- Holds a spring-applied brake at the end of a horizontal shaft.
- Datum: the shaft's axis, and the brake's mounting face, square to it. The shaft ends 3 mm short of this face.
- Brake: 87 mm across, 1.3 kg, with three M4 screws that come through it on a 72 mm circle; one points straight at the mounting surface.
- Mounting surface: a 3 mm insulating plate on an aluminium plate, parallel to the shaft, its face 63 mm from the shaft's axis. The aluminium behind it offers two M6 threads, 50 mm apart, 32 mm beyond the brake's face.
- Torque: 8 N m about the shaft, either way.
- For service, brake and bracket should come off the shaft's end together.
- 60 a year.

Two faces at right angles are all that this job needs, so a length of 100 x 50 x 10 mm aluminium angle does it. It is sawn 87 mm long, as wide as the brake.

Extruded angle can be 1 degree out of square, though. That would tilt the brake by 1.5 mm across its 87 mm, and make it drag. So the foot's underside must be milled square to the brake's face before the holes are drilled; this takes off 0.9 mm at most.

The 100 mm leg stands square to the shaft and carries the brake on three M4 threads tapped through its 10 mm. The braking torque acts in the plane of this leg, where it is stiffest. The shaft ends before it, so it needs no bore, and the whole unit slides off endwise.

The 50 mm leg is the foot. It points away from the brake, which leaves the two M6 screws open to a straight key. At 50 mm apart they take the torque as 8000 / 50 = 160 N, a pull at one and a push at the other.

A jig places all five holes; tumbling finishes it.

The model, in FreeCAD:

```python
"""Brake bracket. A length of angle that comes off the shaft's end together with the brake.

z is the shaft's axis. The brake's mounting face lies at z = -134, and the mounting surface at y = -63.
"""

import math
import FreeCAD as App
import Part
from FreeCAD import Vector

Y, Z = Vector(0, 1, 0), Vector(0, 0, 1)
BOTH = (-1, 1)
CLEARANCE = {3: 3.4, 4: 4.5, 5: 5.5, 6: 6.6, 8: 9, 10: 11}
DRIVE_STAND = 66
BRAKE_D, BRAKE_Z, BRAKE_PCD, BRAKE_ANGLE, INSULATOR_T = 87, (-134, -93), 72, (100, 50, 10), 3


def polar(radius, angle, z):
    return Vector(radius * math.cos(math.radians(angle)), radius * math.sin(math.radians(angle)), z)


(upright, foot, wall), face, sole = BRAKE_ANGLE, BRAKE_Z[0], INSULATOR_T - DRIVE_STAND

bracket = Part.makeBox(BRAKE_D, upright, wall, Vector(-BRAKE_D / 2, sole, face - wall))
bracket = bracket.fuse(Part.makeBox(BRAKE_D, wall, foot, Vector(-BRAKE_D / 2, sole, face - foot))).removeSplitter()

clearance_holes = [Part.makeCylinder(CLEARANCE[6] / 2, wall + INSULATOR_T, Vector(way * 25, -DRIVE_STAND, face - 32), Y)
                   for way in BOTH]
# Threads at their major diameter
tapped_holes = [Part.makeCylinder(4 / 2, wall, polar(BRAKE_PCD / 2, a, face - wall), Z) for a in (30, 150, 270)]

result = bracket.cut(clearance_holes + tapped_holes)
Part.show(result)
```
